A toy car's solar panel slopes over its battery, and this cushion fills the gap so that the panel neither rattles nor scrapes the cell. Measured up the slope from the low edge of the panel's back, the cell comes closest at 32.4 mm, with a gap of 1.43 mm along its 50 mm length, and the edge of a holder clip, 20 mm wide, at 26.6 mm, with a gap of 1.49 mm; another pad ends at 13.2 mm and solder joints start at 41.2 mm. It carries little more than the panel's 15 g, gets warm in the sun, must come away with the panel at each change of cell, and is needed 4,000 times a year.

Two slightly different gaps and a light load suit soft foam. Its adhesive back sticks to the panel, so it lifts off with it and leaves the cell free.

At 1.5 mm thick, the foam is pressed by 0.07 mm on the cell and just touches the clip. That steadies the panel without pushing it up.

The pad is 10 mm wide and sits from 25 to 35 mm up the slope. It covers both contact lines and stays 6 mm from the solder joints. Its 40 mm length lies along the cell, within the cell's 50 mm, and supports the panel well to each side of the clip.

A steel-rule die cuts it from sheet in one stroke. The corners have 1 mm radii, so they are less likely to peel.

The part in build123d (millimetres):

```python
"""Foam pad. Origin in the middle of the face toward the cell, 30 mm up the slope from the panel's low edge; x up the slope, z toward the panel."""

from build123d import *

pad_l = 40
pad_w = 10
pad_t = 1.5
pad_r = 1

with BuildPart() as pad:
    with BuildSketch():
        RectangleRounded(pad_w, pad_l, pad_r)
    extrude(amount=pad_t)

result = pad.part
```
